Above each hip drive of a powered leg frame stands an upright swivel pin, and this piece holds it. Datum: the drive's axis; y backward, z up.

1. Drive: a 107 mm barrel round the axis. Its neck runs backward to y = 128, 44 mm wide, with a flat top at z = 30.
2. The neck has M6 threads, 10 mm deep, at x = ±13, y = 62 and 120, and a 5 mm dowel at y = 84, standing 6 mm proud.
3. Swivel pin: directly over the axis, on a seat at z = 74. Its flange is 72 mm across, with a 36 mm pilot 3 mm long and eight M5 screws on a 59 mm circle.
4. An 8 mm stop pin stands 22 mm above the seat at y = 42 and must be held firmly.
5. Load: 305 Nm, mostly sideways, at every step.

We build one frame a year, with two of these.

The swivel has to stand over the barrel, but the only place to bolt down is the neck behind it. So the piece is a bracket: a 12 mm foot on the neck, a post 20 mm thick, and an 18 mm plate that reaches forward to the swivel. The plate's underside is at z = 56 and clears the barrel by 2.5 mm.

The sideways moment twists that plate. Where it is about 56 mm wide, 305 Nm gives some 63 MPa of shear, before the stop pin's hole is counted. A bolted corner would be the weak point, so I mill it in one piece from 7075-T6, with a 20 mm radius where plate and post meet.

The two front M6 screws go down through the post in deep counterbores, since there is no room ahead of it. The stop pin is pressed 14 mm into the plate.

The model, in CadQuery:

```python
"""Hip saddle. The swivel's seat, in one piece with its foot on the hip's neck."""

import math
import cadquery as cq

UP, DOWN = 1, -1
LEAD = 0.5  # lead-in chamfers
PITCH = {3: 0.5, 4: 0.7, 5: 0.8, 6: 1, 8: 1.25, 10: 1.5, 12: 1.5, 16: 1.5, 20: 1.5}
CLEARANCE = {3: 3.4, 4: 4.5, 5: 5.5, 6: 6.6, 8: 9}
COUNTERBORE = {3: 6, 4: 8, 5: 9.5, 6: 11, 8: 14}
DOWEL, DOWEL_DEPTH, DOWEL_SLIP = 5, 8, 5.03
TIGHT = {5: 4.98, 6: 5.98, 8: 7.97, 10: 9.97}
STOP_PIN, STOP_DEPTH = 8, 14
NECK_WIDE, NECK_THICK = 60, 44
NECK = 128
NECK_FLANGE = 16
BAR_DOWEL = 84
SADDLE_Z = (56, 74)
SADDLE_SEAT, SADDLE_POST, SADDLE_FILLET = NECK_WIDE / 2 + 12, (52, 72), 20
SADDLE_SPOTS = [(x, y) for x in (13, -13) for y in (sum(SADDLE_POST) / 2, NECK - NECK_FLANGE / 2)]
DISC = 72
DISC_PILOT = 36
DISC_CIRCLE = 59
DISC_SCREWS = 8
SWIVEL_STOP_Y = 42


def circle(diameter, count, start=0):
    return [(diameter / 2 * math.cos(a), diameter / 2 * math.sin(a)) for a in (math.radians(start + 360 * k / count) for k in range(count))]


def on_z(z, spots):
    return [(x, y, z) for x, y in spots]


def section(points):
    """Half a section through a round piece, from (diameter, z) points."""
    points = [p for k, p in enumerate(points) if p != points[k - 1]]
    return cq.Workplane("XZ").polyline([(d / 2, z) for d, z in points]).close()


def sink(body, spots, out, wall):
    """Cuts a round hole at each spot; wall lists (diameter, depth) from the mouth down."""
    profile = [(0, 0)] + [(d, -out * z) for d, z in wall] + [(0, -out * wall[-1][1])]
    cutter = section(profile).revolve(360, (0, 0), (0, 1))
    for spot in spots:
        body = body.cut(cutter.translate(spot))
    return body


def point_of(d, depth):
    """The end of a blind hole, as a 140 degree drill leaves it."""
    return [(d, depth), (0, depth + d / 2 * math.tan(math.radians(20)))]


def bored(body, spots, out, *steps, lead=LEAD):
    """A stepped bore: (diameter, down to depth) for each step."""
    starts = [0] + [z for _, z in steps]
    wall = [point for (d, z), z0 in zip(steps, starts) for point in ((d, z0), (d, z))]
    return sink(body, spots, out, [(steps[0][0] + 2 * lead, 0), (steps[0][0], lead)] + wall[1:])


def counterbored(body, spots, out, m, sunk, depth):
    return bored(body, spots, out, (COUNTERBORE[m], sunk), (CLEARANCE[m], depth), lead=0)


def tapped(body, spots, out, m, depth):
    """A blind thread, with its tap drill two pitches deeper."""
    core = round(m - PITCH[m], 1)
    return sink(body, spots, out, [(m, 0), (m, depth), (core, depth)] + point_of(core, depth + 2 * PITCH[m]))


def reamed(body, spots, out, d=TIGHT[DOWEL], depth=DOWEL_DEPTH):
    """A blind dowel hole."""
    core = round(d - 0.2, 1)
    return sink(body, spots, out, [(d, 0), (d, depth), (core, depth)] + point_of(core, depth + 1))


def tangent(radius, point, side):
    """Where a line from point touches a circle about the origin."""
    angle = math.atan2(point[1], point[0]) + side * math.acos(radius / math.hypot(*point))
    return radius * math.cos(angle), radius * math.sin(angle)


DISC_SPOTS = circle(DISC_CIRCLE, DISC_SCREWS, 180 / DISC_SCREWS)

(under, top), foot, (front, back) = SADDLE_Z, NECK_WIDE / 2, SADDLE_POST
left, right = (NECK_THICK / 2, back), (-NECK_THICK / 2, back)

plate = (
    cq.Workplane("XY", origin=(0, 0, under))
    .moveTo(*tangent(DISC / 2, left, -1))
    .lineTo(*left)
    .lineTo(*right)
    .lineTo(*tangent(DISC / 2, right, 1))
    .threePointArc((0, -DISC / 2), tangent(DISC / 2, left, -1))
    .close()
    .extrude(top - under)
)
post = (
    cq.Workplane("YZ")
    .moveTo(front, foot)
    .lineTo(NECK, foot)
    .lineTo(NECK, SADDLE_SEAT)
    .lineTo(back, SADDLE_SEAT)
    .lineTo(back, under + 1)
    .lineTo(0, under + 1)
    .lineTo(0, under)
    .lineTo(front - SADDLE_FILLET, under)
    .tangentArcPoint((front, under - SADDLE_FILLET), relative=False)
    .close()
    .extrude(NECK_THICK / 2, both=True)
)
saddle = plate.union(post)
saddle = bored(saddle, [(0, 0, top)], UP, (DISC_PILOT, top - under))
saddle = tapped(saddle, on_z(top, DISC_SPOTS), UP, 5, 12)
saddle = reamed(saddle, [(0, SWIVEL_STOP_Y, top)], UP, TIGHT[STOP_PIN], STOP_DEPTH)
saddle = counterbored(saddle, on_z(top, SADDLE_SPOTS), UP, 6, top - SADDLE_SEAT, top - foot)
saddle = reamed(saddle, [(0, BAR_DOWEL, foot)], DOWN, DOWEL_SLIP)

result = saddle
```
